The right-hand wall of an air conditioner's cold compartment is bare steel sheet, with cabinet air inside that may be 10 K cooler than the humid air outside, and it needs a lining against sweating. Measured from the cabinet wall, the free strip of sheet runs from a panel flange that ends at 24 mm to a partition flange that begins at 118 mm; measured from the compartment's floor, it runs from the top of the floor's own lining at 6 mm to a fold of the roof at 840 mm. A drain pan's rim stands 9.8 mm from the sheet, and 400 linings are needed a year.

Foam 6 mm thick is the compromise between insulation and the drain pan, which keeps 3.8 mm of clearance. Taking 0.1 m²K/W for the air film on each side and 0.15 for the foam, the outer skin runs 10 × 0.1 / 0.35 = 2.9 K below the outside air. Bare sheet would run 5 K below it, and so sweat sooner.

The foam is closed-cell, so that it can't soak up water, and self-adhesive, so that the sheet needs no holes.

The piece is a plain rectangle of 90 × 830 mm with 2 mm corner radii. It stands on the floor's lining, leaves 2 mm to the flange on either side and 4 mm under the roof's fold, and so can be placed by hand without trimming. A steel-rule die cuts it in one stroke.

The part in OpenSCAD (millimetres):

```openscad
// Side lining. The origin is the middle of the face that sticks to the sheet; y runs up the wall.
// HEIGHT, FLOOR_Z and LINING_Z count from the air conditioner's underside, 440 below the compartment's floor.

$fn = 96;

HEIGHT = 1300;
FLANGE = 24;
FLOOR_Z = 440;
FOAM = 6;
LINING_WIDTH = 90;
LINING_Z = [FLOOR_Z + FOAM, HEIGHT - FLANGE];
size = [LINING_WIDTH, LINING_Z[1] - LINING_Z[0], FOAM];
radius = 2;

linear_extrude(size[2])
    offset(r = radius)
        square([size[0] - 2 * radius, size[1] - 2 * radius], center = true);
```
